The frame of a prosthetic hand carries four finger drives and ties the knuckles to the wrist; 500 are made a year. From the wrist face, on the hand's axis, the knuckle blocks seat 78.1, 77.5, 76.0 and 73.1 mm ahead, 24.6 and 8.2 mm to either side, with their axes 9, 9, 8 and 5.5 mm up, fanned by 6° and 2°. Each drive, 1 mm beside and 1.5 mm below its knuckle's axis, has a 10 mm motor and a 10 mm bearing retainer, each held by an M3 set screw from below, a 10 mm thrust bearing 19 mm behind the seat, and a bronze nut of 7.44 mm with a 4.2 mm wide foot sliding ahead of it. The wrist takes two M2.5 screws 22 mm apart and 14.7 mm up, and two 2 mm dowels 13.2 mm apart and 15 mm up; a thumb mount bolts on below, a circuit board lies on top, and the hand's covers are screwed to the frame; a drive pulls with up to 750 N, and a fist pushes 220 N into each seat.

Four drives have to stay in line with their knuckles, so one block of 6061 aluminium holds all the bores. It is milled from back and palm side; each drive's bores are then cut in line from the rear.

A 10 mm bore takes motor and bearing, and steps down to 7.5 mm for the nut. The step carries the bearing: 750 N on about 29 mm² is 26 MPa. A 4.4 mm slot below guides the nut's foot and stops it from turning. Hard anodising gives the bronze a hard surface to slide on.

The bores converge toward the wrist, and still have about 3.5 mm of wall between them at the rear.

From there two rails, 5.2 × 3.4 mm, run to the wrist and leave the motors' tails and leads open. The whole 880 N on them alone is 25 MPa in compression; bending is shared with the thumb mount below.

The model, in FreeCAD:

```python
"""Chassis. X runs from the wrist to the fingers, Y toward the little finger, Z out of the back of the hand; the wrist face lies at x = 3."""

import math
import FreeCAD as App
import Part
from FreeCAD import Vector

X = Vector(1, 0, 0)
Z = Vector(0, 0, 1)
FINGERS = {"index": (94, -26, 9, -6), "middle": (93.5, -8.7, 9, -2), "ring": (92, 8.6, 8, 2), "little": (89, 25.9, 5.5, 6)}  # x, y, z, fan
SMALL_PIN_D = 2
PRESS = 0.03
DOWEL_PRESS = 0.015
LEAD_IN = 0.3
KNUCKLE_HALF = 5.8
KNUCKLE_BACK = -13
KNUCKLE_SCREW, KNUCKLE_DOWEL = (0, 7.1), (-3.6, 2.8)  # y, z
DRIVE_Y = 1
DRIVE_Z = -1.5
NUT_D = 7.5
THRUST_X = -32
MOTOR_D = 10
MOTOR_CLAMP_X = -47.5
CONE_SCREW_X = -38.5
LANE_BACK, LANE_FRONT, LANE_SIDES = -54, -14.5, (-8, 8.8)
LANE_TOP, LANE_BOTTOM, LANE_WALL, CHASSIS_FLOOR = 4.7, -9.5, 6.3, -1.5
LUG_BACK, LUG_HALF, LUG_TOP, GUIDE_HALF, GUIDE_ROOF = -17.5, 3.2, 9.8, 2.2, DRIVE_Z - 2
WRIST_FACE = 3
RAIL_Y, RAIL_HALF, RAIL_Z, RAIL_END, RAIL_HEAD = 11, 2.6, (12.2, 15.6), 46, (12, 17.4)
WRIST_SCREWS = [(-RAIL_Y, 14.7), (RAIL_Y, 14.7), (-4, -17.9), (4, -17.9)]
WRIST_DOWELS, DOWEL_LUG, FRAME_DOWEL = [(-6.6, 15), (6.6, 15)], (9, 4.4, 12.7), (6, 3.5)  # the lug's end, inner face and underside; a dowel's length, and its depth in the chassis
BOARD_SCREWS = [(34, -RAIL_Y), (34, RAIL_Y), (61.5, 0.8)]
BOARD_Z = 16
BOARD_BOSS = 5
COVER_SCREWS = [(69, -15), (69, 16.5)]
COVER_SCREW_SEAT = 2
COVER_SCREW_WAY = 4.8
COVER_BOSS = 3.7
MOUNT_SCREWS = [(48, 0.9), (54.5, 0.9)]
MOUNT_DOWELS = [(43, 0.9), (59, 0.9)]
PALM_SCREWS = [(14, 0.5), (68, 0.9)]


def belt(a, b):
    """The face inside a belt laid round two circles (x, y, r)."""
    phase = math.atan2(b[1] - a[1], b[0] - a[0])
    lean = math.acos((a[2] - b[2]) / math.hypot(b[0] - a[0], b[1] - a[1]))

    def on(circle, angle):
        x, y, r = circle
        return Vector(x + r * math.cos(angle), y + r * math.sin(angle), 0)

    a0, a1 = on(a, phase - lean), on(a, phase + lean)
    b0, b1 = on(b, phase - lean), on(b, phase + lean)
    return Part.Face(Part.Wire([
        Part.LineSegment(a0, b0).toShape(),
        Part.Arc(b0, on(b, phase), b1).toShape(),
        Part.LineSegment(b1, a1).toShape(),
        Part.Arc(a1, on(a, phase + math.pi), a0).toShape(),
    ]))


def outline(corners):
    """The face of a polygon (x, y)."""
    points = [Vector(x, y, 0) for x, y in corners]
    return Part.Face(Part.makePolygon(points + points[:1]))


def box(x0, x1, y0, y1, z0, z1):
    return Part.makeBox(x1 - x0, y1 - y0, z1 - z0, Vector(x0, y0, z0))


def disc(x, y, radius, z0, z1):
    return Part.makeCylinder(radius, z1 - z0, Vector(x, y, z0))


def upward(face, z0, z1):
    """Extrudes a plan (x, y) from z0 to z1."""
    return face.translated(Z * z0).extrude(Z * (z1 - z0))


def hole(at, along, d, depth, **more):
    """A drilled hole; more: tap, tap_depth, ream, ream_depth, countersink, flat."""
    return dict(at=Vector(at), along=Vector(along), d=d, depth=depth, **more)


def tapped(at, along, size, length):
    pitch = {1.6: 0.35, 2: 0.4, 2.5: 0.45, 3: 0.5, 6: 1}[size]
    return hole(at, along, round(size - pitch, 2), round(length + 2 * pitch, 2), tap=size, tap_depth=length)


def reamed(at, along, d, length):
    return hole(at, along, round(d - 0.2, 1), length + 0.6, ream=d, ream_depth=length)


def led(h, lead=LEAD_IN):
    """A hole with a lead-in at its mouth."""
    return dict(h, countersink=round(h.get("tap", h.get("ream", h["d"])) + 2 * lead, 1))


def mouth(at, along, d, lead=LEAD_IN):
    """The lead-in alone, on a hole that is made from its other end or on another machine."""
    return led(hole(at, along, round(d - 0.1, 1), lead + 0.1), lead + 0.05)


def drill(shape, holes):
    for h in holes:
        r, sized = h["d"] / 2, h.get("tap", h.get("ream", 0)) / 2
        length = h.get("tap_depth", h.get("ream_depth", h["depth"]))
        steps = [(-0.5, sized), (length, sized), (length, r)] if sized else [(-0.5, r)]
        if "countersink" in h:
            steps = [(-0.5, h["countersink"] / 2), (0, h["countersink"] / 2), (h["countersink"] / 2 - steps[0][1], steps[0][1]), *steps[1:]]
        steps += [(h["depth"], r), (h["depth"] + (0 if h.get("flat") else 0.6 * r), 0)]
        points = [Vector(radius, 0, z) for z, radius in [(-0.5, 0), *steps, (-0.5, 0)]]
        tool = Part.Face(Part.makePolygon(points)).revolve(Vector(0, 0, 0), Z, 360)
        place = App.Placement(h["at"], App.Rotation(Z, h["along"]))
        shape = shape.cut(tool.transformed(place.toMatrix()))
    return shape


def moved(frame, holes):
    return [dict(h, at=frame.multVec(h["at"]), along=frame.Rotation.multVec(h["along"])) for h in holes]


KNUCKLES = [App.Placement(Vector(x, y, z), App.Rotation(Z, fan)) for x, y, z, fan in FINGERS.values()]


def lane_floor(knuckle):
    return min(CHASSIS_FLOOR, knuckle.Base.z + LANE_BOTTOM)


def lane_plan(n):
    """The block round one finger's drive; its front is the seat of the knuckle block."""
    y0, y1 = -KNUCKLE_HALF if n == 0 else LANE_SIDES[0], DRIVE_Y + LANE_WALL if n == len(KNUCKLES) - 1 else LANE_SIDES[1]
    corners = [(LANE_BACK, y0 if n == 0 else DRIVE_Y - LANE_WALL), (LANE_FRONT, y0), (KNUCKLE_BACK, -KNUCKLE_HALF), (KNUCKLE_BACK, KNUCKLE_HALF), (LANE_FRONT, KNUCKLE_HALF + 1.5), (LANE_FRONT, y1), (LANE_BACK, y1)]
    return outline([c for k, c in enumerate(corners) if k not in ((1,) if n == 0 else (5,) if n == len(KNUCKLES) - 1 else ())])


def chassis_top(y):
    """The height of the chassis where two lanes meet."""
    return max(k.Base.z for k in sorted(KNUCKLES, key=lambda k: abs(k.Base.y - y))[:2]) + LANE_TOP


LANE_START = (LANE_BACK, DRIVE_Y, DRIVE_Z)
LANE_BORES = [
    hole(LANE_START, X, MOTOR_D + PRESS, THRUST_X - LANE_BACK, flat=True),
    reamed(LANE_START, X, NUT_D, KNUCKLE_BACK - LANE_BACK + 0.5),
]
LANE_HOLES = [
    hole((KNUCKLE_BACK, *KNUCKLE_SCREW), -X, 2.7, KNUCKLE_BACK - LUG_BACK + 0.2),
    led(reamed((KNUCKLE_BACK, *KNUCKLE_DOWEL), -X, SMALL_PIN_D - DOWEL_PRESS, 3.8)),
    mouth((KNUCKLE_BACK, DRIVE_Y, DRIVE_Z), -X, NUT_D, 0.5),
]
CHASSIS_HOLES = [
    *(h for k in KNUCKLES for h in moved(k, LANE_HOLES)),
    *(h for k in KNUCKLES for h in moved(k, [tapped((x, DRIVE_Y, lane_floor(k) - k.Base.z), Z, 3, 5.5) for x in (MOTOR_CLAMP_X, CONE_SCREW_X)])),
    *(tapped((WRIST_FACE, y, z), X, 2.5, 6) for y, z in WRIST_SCREWS[:2]),
    *(tapped((x, y, BOARD_Z), -Z, 2, 4.8) for x, y in BOARD_SCREWS),
    *(tapped((x, y, CHASSIS_FLOOR), Z, 2.5, 6.3) for x, y in MOUNT_SCREWS),
    *(led(reamed((x, y, CHASSIS_FLOOR), Z, SMALL_PIN_D - DOWEL_PRESS, FRAME_DOWEL[1])) for x, y in MOUNT_DOWELS),
    *(led(reamed((WRIST_FACE, y, z), X, SMALL_PIN_D - DOWEL_PRESS, FRAME_DOWEL[1])) for y, z in WRIST_DOWELS),
    tapped((*PALM_SCREWS[1], CHASSIS_FLOOR), Z, 2, 6.2),
    *(hole((x, y, -4), Z, COVER_SCREW_WAY, chassis_top(y) - COVER_SCREW_SEAT + 4, flat=True) for x, y in COVER_SCREWS),
    *(hole((x, y, chassis_top(y)), -Z, 2.4, COVER_SCREW_SEAT + 0.5) for x, y in COVER_SCREWS),
]


def guide():
    """The slot under a drive, in which the nut's foot slides."""
    slot = box(THRUST_X - 1.5, 0, DRIVE_Y - GUIDE_HALF, DRIVE_Y + GUIDE_HALF, -15, GUIDE_ROOF)
    return slot.makeFillet(1.5, [e for e in slot.Edges if e.BoundBox.ZLength > 1])


blocks = []
for n, k in enumerate(KNUCKLES):
    lane = upward(lane_plan(n), lane_floor(k) - k.Base.z, LANE_TOP)
    blocks.append(lane.transformed(k.toMatrix()))
    blocks.append(box(LUG_BACK, KNUCKLE_BACK, -LUG_HALF, LUG_HALF, 0, LUG_TOP).transformed(k.toMatrix()))
for y in (-RAIL_Y, RAIL_Y):
    blocks.append(box(WRIST_FACE, RAIL_END, y - RAIL_HALF, y + RAIL_HALF, *RAIL_Z))
    blocks.append(box(WRIST_FACE, RAIL_HEAD[0], y - RAIL_HALF, y + RAIL_HALF, RAIL_Z[0], RAIL_HEAD[1]))
    blocks.append(box(WRIST_FACE, DOWEL_LUG[0], *sorted((y, math.copysign(DOWEL_LUG[1], y))), DOWEL_LUG[2], RAIL_HEAD[1]))
for x, y in BOARD_SCREWS[:2]:
    blocks.append(box(x - BOARD_BOSS / 2, x + BOARD_BOSS / 2, y - RAIL_HALF, y + RAIL_HALF, RAIL_Z[0], BOARD_Z))
blocks.append(disc(*BOARD_SCREWS[2], BOARD_BOSS / 2, RAIL_Z[0], BOARD_Z))
for x, y in COVER_SCREWS:
    blocks.append(disc(x, y, COVER_BOSS, 0, chassis_top(y)))
lug = KNUCKLES[-1].multVec(Vector(LUG_BACK + 1.5, -LUG_HALF, 0))
blocks.append(upward(belt((*COVER_SCREWS[-1], COVER_BOSS - 0.1), (lug.x, lug.y, 0.3)), 0, chassis_top(COVER_SCREWS[-1][1])))

part = blocks[0].multiFuse(blocks[1:]).removeSplitter()
for k in KNUCKLES:
    part = part.cut(guide().transformed(k.toMatrix()))
    part = drill(part, moved(k, LANE_BORES))
part = drill(part, CHASSIS_HOLES)

result = part.removeSplitter()
Part.show(result)
```
